Where a quadcopter's arm enters its body, a small post has to join an upright 4 mm arm plate to the bottom plate and the deck, and hold those two exactly 20 mm apart. Two M3 screws come through the arm plate, 5 and 15 mm above the bottom plate. One M3 screw comes from below and one from above, on a common line 6 mm further from the body's end of the arm and 3.25 mm off the arm plate's face. The screws reach up to 6 mm into the post.

The arm plate lifts with 15.5 N at 171.5 mm from its two screws. Posts stand on either face of different arm plates, eight to an aircraft, so 4,000 are needed a year.

The lift makes a moment of 15.5 x 171.5 = 2,660 N mm. The two plates, 20 mm apart, answer it with 133 N each, and the arm plate's screws, 10 mm apart, with 266 N each, so the post mainly has to hold four threads firmly and stand square.

A block of 12 x 6.5 x 20 mm in 6061-T6 does that. It starts as flat bar, is faced to height and tapped. The 6.5 mm thickness puts the vertical thread midway, with 1.75 mm of metal on either side, and gives the arm's screws their full 6 mm. The vertical and cross threads miss each other by 3 mm.

The vertical hole runs right through at core size and is threaded 8 mm from each end. The cross threads also go through, and lie symmetrically about mid-height. The post can therefore be turned over, and one piece serves all eight places.

The model, in CadQuery:

```python
"""Root post."""

import cadquery as cq

BAY_H = 20
M3_CORE = 2.5
M3_DEPTH = 8
POST_LENGTH, POST_T, POST_PITCH, POST_HOLE_Z = 12, 6.5, 6, (5, 15)

result = (
    cq.Workplane("XY")
    .box(POST_LENGTH, POST_T, BAY_H, centered=(True, True, False))
    .faces(">Z")
    .workplane(origin=(-POST_PITCH / 2, 0, BAY_H))
    .cboreHole(M3_CORE, 3, M3_DEPTH)
    .faces("<Z")
    .workplane(origin=(-POST_PITCH / 2, 0, 0))
    .cboreHole(M3_CORE, 3, M3_DEPTH)
    .cut(
        cq.Workplane("XZ")
        .pushPoints([(POST_PITCH / 2, z) for z in POST_HOLE_Z])
        .circle(1.5)
        .extrude(POST_T, both=True)
    )
)
```
